Turned by a knob, this screw sets a robotic mower's cutting height.

Datum: the lower end of its bearing tube, on the axis, z up.
- Bearing tube: 31 mm long, bore 20.8 mm at the bottom and 20.3 mm at the top. Rain must not pass; an O-ring 17 x 2 is planned at z 24.
- Nut below: glass-filled nylon, four right-handed ridges of 40 mm lead, in a bore of 36.8 mm with 32.6 mm between the ridges. The ridges travel between z -50 and -6. At the upper end the nut's rim, at z -3, must meet a stop.
- A motor rises to z -56.
- Knob: rests on the tube's top and carries the screw. Its pointer must read right whichever start has caught; a 4.2 mm screw comes down through it.
- Load: 15 N down, 45 N in shocks; under 1 N m by hand.
- 20,000 a year.

It must turn lightly against glass-filled nylon for years without grease, which suggests acetal. Moulding gives the steep thread at no extra cost. The mould parts along the axis, with slides for the flanks that the halves can't reach.

The thread is 36 mm outside with grooves 2 mm deep, and runs from z -53 to -3. It covers the nut at every height and stays 3 mm clear of the motor. Above it a collar of 42 mm stops the nut, and also bears against the tube when the cutter is pushed up.

A solid screw this thick would sink and warp, so it is hollow from below, with about 2 mm left under the grooves. The journal is 20 mm, with a groove that squeezes the O-ring by about a fifth.

The top is a 9 mm square. Four sides match four starts, so the knob always fits with its pointer right. A pilot hole in the square takes the screw.

The part in FreeCAD (millimetres):

```python
"""Height screw. Its heights count from the ground: the brief's z 0 is TUBE_Z, 203, here."""

import math
import FreeCAD as App
import Part
from FreeCAD import Vector

DRAFT = 0.7  # of walls, degrees
PILOT = 3.3
CONSOLE_Z = 232
CUT_TRAVEL = 15
NUT_TOP = 185
THREAD_D = 36
THREAD_LEAD = 40
THREAD_STARTS = 4
THREAD_DEPTH = 2
THREAD_Z = 150
KNOB_Z = 234
KNOB_SQUARE = 9


def lean(height, draft=DRAFT):
    return abs(height) * math.tan(math.radians(draft))


def outline(corners):
    """A closed wire through corners (r, z) in the XZ plane."""
    points = [Vector(r, 0, z) for r, z in corners]
    return Part.makePolygon(points + points[:1])


def pilot(d, z0, z1):
    """The drafted core hole of a thread-forming screw, from its mouth z0 to its floor z1."""
    mouth = (d + 0.05) / 2
    return Part.makeCone(mouth - lean(z1 - z0), mouth, z0 - z1, Vector(0, 0, z1))


TUBE_Z = 203  # lower end of the height screw's bearing


def thread_ridge(start, turns):
    """One start of the screw's trapezoidal groove, right-handed, so many turns up and down from NUT_Z."""
    inner, outer, flank = THREAD_D / 2 - THREAD_DEPTH, THREAD_D / 2 + 1, math.tan(math.radians(30))
    half = lambda r: THREAD_LEAD / THREAD_STARTS / 4 + (r - THREAD_D / 2 + THREAD_DEPTH / 2) * flank
    z = NUT_Z
    section = outline([(inner, z - half(inner)), (outer, z - half(outer)), (outer, z + half(outer)), (inner, z + half(inner))])
    helix = Part.makeHelix(THREAD_LEAD, THREAD_LEAD * turns, THREAD_D / 2)
    helix.translate(Vector(0, 0, z))
    upper = Part.Wire(helix).makePipeShell([section], True, True)
    # a half turn about the radius through its lower end carries the helix on downward
    lower = upper.rotated(Vector(0, 0, z), Vector(1, 0, 0), 180)
    ridge = upper.fuse([lower], 1e-3)
    return ridge.rotated(Vector(0, 0, 0), Vector(0, 0, 1), 360 * start / THREAD_STARTS)


NUT_Z, SPIGOT_TOP, RING_Z, THREAD_TOP = NUT_TOP - 14, KNOB_Z + 12, CONSOLE_Z - 5, NUT_TOP + CUT_TRAVEL

collar = THREAD_TOP
profile = outline([
    (14.3, THREAD_Z), (THREAD_D / 2, THREAD_Z + 0.6), (THREAD_D / 2, collar - 0.1), (21, collar + 0.3), (21, TUBE_Z - 1.3), (11.5, TUBE_Z - 0.3),
    (10, TUBE_Z - 0.3), (10, RING_Z - 1.4), (8.65, RING_Z - 1.4), (8.65, RING_Z + 1.4),
    (10, RING_Z + 1.4), (10, KNOB_Z - 1), (9.2, KNOB_Z + 0.2), (0, KNOB_Z + 0.2), (0, KNOB_Z - 3), (6.3, KNOB_Z - 3), (6.9, collar), (12.8, collar - 0.5),
    (13.8, collar - 2)])
screw = Part.Face(profile).revolve(Vector(0, 0, 0), Vector(0, 0, 1), 360)
for start in range(THREAD_STARTS):
    screw = screw.cut(thread_ridge(start, 0.625))

# whichever start is taken, the knob goes on with its pointer right
spigot = Part.makeBox(KNOB_SQUARE, KNOB_SQUARE, SPIGOT_TOP - KNOB_Z - 0.2,
                      Vector(-KNOB_SQUARE / 2, -KNOB_SQUARE / 2, KNOB_Z + 0.2))
screw = screw.fuse(spigot)
screw = screw.cut(pilot(PILOT, SPIGOT_TOP, KNOB_Z + 0.5))

result = screw
Part.show(result)
```
